Front frame of a robot's head; it holds a touch screen and half of a camera bearing. Origin: the head's tilt axis along x; y to the rear, z up.

- Screen: glass 230 x 139 x 1.5 mm, centred at z = 67.5, front face at y = -42, flush; display behind it 210 x 126 mm. 310 g.
- Rear half: meets the frame at y = -34; outline 246 x 174 mm from z = -30, corners 14; 2 mm screws arrive from behind at (±112, -18) and (±112, 132).
- Camera bar: 84 wide, 24 high, turns about y = -34, z = -17; 9 mm journal at the -x end, 4.8 mm drive shaft at the other.
- Its servo, from x = 45.5 to 65.5, reaches forward to y = -38; its 2 mm screws are at x = 69.5, z = -18 and -6, seated at y = -34.
- Visitors tap the glass all day.

Yearly need: 100.

The glass sets the front: it lies in a recess of 231.6 x 140.6 mm, 1.7 mm deep. A print this long can come out 0.3%, or 0.7 mm, short, and 20 degrees of cold take another 0.4 mm. A recess only 0.4 mm larger than the glass could so end 0.7 mm too short for it; this one keeps 0.5 mm of play. The depth is that of the glass and 0.2 mm of glue, which would lift the glass proud of a recess 1.5 mm deep. Behind it a window of 211.6 x 127.6 mm passes the display. The same shrinkage, 0.6 and 0.4 mm, would take all of 1 mm of play there; of the window's 1.6 mm it leaves 0.6 mm. Round the window stays a ledge 10 mm wide at the sides and 6.5 above and below; the glass covers the inner 9.2 and 5.7 mm of it, and is glued there. The front wall is 3.4 mm thick, so 1.7 mm of ledge remains to take the taps.

The frame is 8 mm deep, with 2 mm side walls and a 4.5 mm radius round the front. Under the screen a notch, 85 mm wide, gives the camera bar 0.5 mm at each end. Its axis lies on the joint between the halves, so each half has half of the journal's 9.4 mm seat, and the bar is simply laid in.

Four bosses for the rear half and two for the servo have 1.6 mm pilot holes for thread-forming screws. It is printed in PA12 and painted black, so frame and glass read as one surface.

The model, in FreeCAD:

```python
"""Head bezel."""

import FreeCAD as App
import Part
from FreeCAD import Vector
import math

HEAD_W = 246
HEAD_H = 174
HEAD_R = 14
BEZEL_T = 8
HEAD_WALL = 2
HEAD_FRONT, HEAD_LOW = -42, -30  # the frame's front face and lower edge, from the tilt axis
GLASS_W = 230
GLASS_H = 139
GLASS_T = 1.5
GLUE_T = 0.2  # under the glass
PLAY = 1.6  # of glass and display in their openings; the print's shrinkage and cold take up to 1.1
CHIN = 28
PANEL_W = 210
PANEL_H = 126
CAMERA_W = 84
CAMERA_D = 24
CAMERA_UP = 13
TRUNNION_D = 9
X = Vector(1, 0, 0)
Y = Vector(0, 1, 0)
FAR = 600


def both(spots):
    return [(side * x, y) for x, y in spots for side in (1, -1)]


def rod(start, way, d, length):
    return Part.makeCylinder(d / 2, length, Vector(*start), way)


def block(x0, x1, y0, y1, z0, z1):
    return Part.makeBox(abs(x1 - x0), abs(y1 - y0), abs(z1 - z0), Vector(min(x0, x1), min(y0, y1), min(z0, z1)))


def rounded_block(w, h, r, y0, y1, z):
    """A block centred on x = 0 and the height z, with its four edges along y rounded."""
    plate = block(-w / 2, w / 2, y0, y1, z - h / 2, z + h / 2)
    corners = [e for e in plate.Edges if abs(e.CenterOfMass.y - (y0 + y1) / 2) < 1e-4]
    return plate.makeFillet(r, corners)


HEAD_MID = HEAD_LOW + HEAD_H / 2
HEAD_SPLIT = HEAD_FRONT + BEZEL_T
GLASS_Z, CAMERA_Z, NOTCH_TOP, NOTCH_X = HEAD_LOW + CHIN + GLASS_H / 2, HEAD_LOW + CAMERA_UP, HEAD_LOW + CAMERA_UP + CAMERA_D / 2 + 0.6, CAMERA_W / 2 + 0.5
HEAD_SCREWS = both([(112, HEAD_LOW + 12), (112, HEAD_LOW + HEAD_H - 12)])
CAMERA_SERVO_SCREWS = [(NOTCH_X + 27, -1), (NOTCH_X + 27, 11)]


def head_half(face, depth, round_, floor):
    """A dished half of the head, from its outer face to the split, with the walled notch for the camera."""
    way = math.copysign(1, depth)
    dishes = []
    for wall, inset in ((0, 0), (HEAD_WALL, floor)):
        start = face + way * inset
        dish = rounded_block(HEAD_W - 2 * wall, HEAD_H - 2 * wall, HEAD_R - wall, start, face + depth, HEAD_MID)
        rim = [e for e in dish.Edges if abs(e.CenterOfMass.y - start) < 1e-4]
        dish = dish.makeFillet(round_ - wall, rim)
        dishes.append(dish.cut(block(-NOTCH_X - wall, NOTCH_X + wall, -FAR, FAR, -FAR, NOTCH_TOP + wall)))
    half = dishes[0].cut(dishes[1])
    half = half.multiFuse([rod((x, face + way, z), Y * way, 7.5, abs(depth) - 1) for x, z in HEAD_SCREWS]).removeSplitter()
    half = half.cut(rod((-NOTCH_X - 4, HEAD_SPLIT, CAMERA_Z), X, TRUNNION_D + 0.4, 8))
    half = half.cut(rod((0, HEAD_SPLIT, CAMERA_Z), X, 7.4, NOTCH_X + 3))
    return half.removeSplitter()


bezel = head_half(HEAD_FRONT, BEZEL_T, 4.5, 3.4)
bezel = bezel.cut(rounded_block(GLASS_W + PLAY, GLASS_H + PLAY, 6 + PLAY / 2, HEAD_FRONT, HEAD_FRONT + GLASS_T + GLUE_T, GLASS_Z))
bezel = bezel.cut(block(-PANEL_W / 2 - PLAY / 2, PANEL_W / 2 + PLAY / 2, HEAD_FRONT, HEAD_SPLIT, GLASS_Z - PANEL_H / 2 - PLAY / 2, GLASS_Z + PANEL_H / 2 + PLAY / 2))
bezel = bezel.multiFuse([rod((x, HEAD_FRONT + 2, CAMERA_Z + z), Y, 5.5, BEZEL_T - 2) for x, z in CAMERA_SERVO_SCREWS]).removeSplitter()
for x, z in HEAD_SCREWS + [(x, CAMERA_Z + z) for x, z in CAMERA_SERVO_SCREWS]:
    bezel = bezel.cut(rod((x, HEAD_SPLIT, z), Y * -1, 1.6, 5.5))

result = bezel.removeSplitter()
Part.show(result)
```
